- Turns the deck of a shelf-carrying robot through a large ring gear.
- Ring gear: module 3, 176 outer teeth, 20 degree pressure angle, 294 mm from the pinion's axis.
- Datum: the collar of the reducer's shaft, on which the pinion stands. The ring's teeth lie from 10 to 32 mm above it.
- Shaft: 20 mm, 22 mm long above the collar, with a 6 mm key and an M6 thread in its end.
- The reducer stands in a hole 50 mm across in a plate whose top is 6 mm above the datum.
- A fence surrounds the pinion at a radius of 37 mm. The deck's ribs pass 35 mm above the datum, and nothing may touch them, screw included.
- Peak torque: 500 N·m at the ring. It reverses often.
- 1,500 a year.

The centre distance fixes the tooth count: 2 × 294/3 − 176 = 20. Its tip diameter of 66 mm leaves 4 mm to the fence.

Peak tooth force is 500/0.264 = 1.9 kN. Over 20 mm of face width that bends the teeth with about 100 MPa, modest for 42CrMo4. I turn the blank from bar, hob the teeth and induction-harden them against wear. The bore is ground afterwards, so that it runs true. The teeth are cut 0.2 mm thinner than nominal, for backlash.

- A hub, 32 mm across and 10 mm high, passes through the plate's hole and lifts the teeth level with the ring's lower edge.
- The keyway runs right through, as a broach needs.
- The top has a recess 26 mm across and 7.5 mm deep. Its floor is 0.5 mm above the shaft's end, so a washer clamps the pinion, and the M6 head ends flush, 5 mm under the ribs.

CAD program (FreeCAD, mm):

```python
"""Pinion. Its hub stands on z = 0."""

import math
import FreeCAD as App
import Part
from FreeCAD import Vector

MODULE = 3
PINION_TEETH = 20
BACKLASH = 0.2
PINION_Z = (154, 174)
PINION_HUB = (32, 10)
TURN_SHAFT = 20
TURN_KEY = 6
KEYWAY = {5: 2.3, 6: 2.8}  # DIN 6885, depth in the hub


def polar(radius, angle):
    return Vector(radius * math.cos(math.radians(angle)), radius * math.sin(math.radians(angle)), 0)


def size(span):
    return span[1] - span[0]


def keyway(d, key, length):
    """The DIN 6885 keyway of a hub, on its -x side."""
    depth = d / 2 + KEYWAY[key]
    return Part.makeBox(depth, key, length, Vector(-depth, -key / 2, 0))


def half_tooth(teeth, module, pressure, backlash, radius):
    """Half the angle that an involute tooth spans at that radius."""
    pitch = module * teeth / 2

    def involute(at):
        angle = math.acos(min(pitch * math.cos(math.radians(pressure)) / at, 1))
        return math.degrees(math.tan(angle) - angle)

    return 90 / teeth - math.degrees(backlash / 2 / pitch) + involute(pitch) - involute(radius)


def gear(teeth, module=MODULE, pressure=20, backlash=BACKLASH, addendum=1):
    """Involute teeth, the first on +x."""
    pitch = module * teeth / 2
    base, root, tip = pitch * math.cos(math.radians(pressure)), pitch - 1.25 * module, pitch + addendum * module

    def half(radius):
        return half_tooth(teeth, module, pressure, backlash, radius)

    radii = [max(base, root), (max(base, root) + tip) / 2, tip]
    edges = []
    for k in range(teeth):
        at, step = k * 360 / teeth, 360 / teeth
        low = [polar(r, at - half(r)) for r in radii]
        high = [polar(r, at + half(r)) for r in reversed(radii)]
        if root < base:
            edges.append(Part.LineSegment(polar(root, at - half(base)), low[0]).toShape())
        edges.append(Part.Arc(*low).toShape())
        edges.append(Part.Arc(low[-1], polar(tip, at), high[0]).toShape())
        edges.append(Part.Arc(*high).toShape())
        if root < base:
            edges.append(Part.LineSegment(high[-1], polar(root, at + half(base))).toShape())
        edges.append(Part.Arc(polar(root, at + half(root)), polar(root, at + step / 2), polar(root, at + step - half(root))).toShape())
    return Part.Face(Part.Wire(edges))


PINION_SINK = (26, 7.5)

top = PINION_HUB[1] + size(PINION_Z)
teeth = gear(PINION_TEETH).extrude(Vector(0, 0, size(PINION_Z)))
teeth.translate(Vector(0, 0, PINION_HUB[1]))
hub = Part.makeCylinder(PINION_HUB[0] / 2, PINION_HUB[1])
part = teeth.fuse(hub).removeSplitter()
part = part.cut(Part.makeCylinder(TURN_SHAFT / 2, top))
part = part.cut(Part.makeCylinder(PINION_SINK[0] / 2, PINION_SINK[1], Vector(0, 0, top - PINION_SINK[1])))
part = part.cut(keyway(TURN_SHAFT, TURN_KEY, top))

result = part
Part.show(result)
```
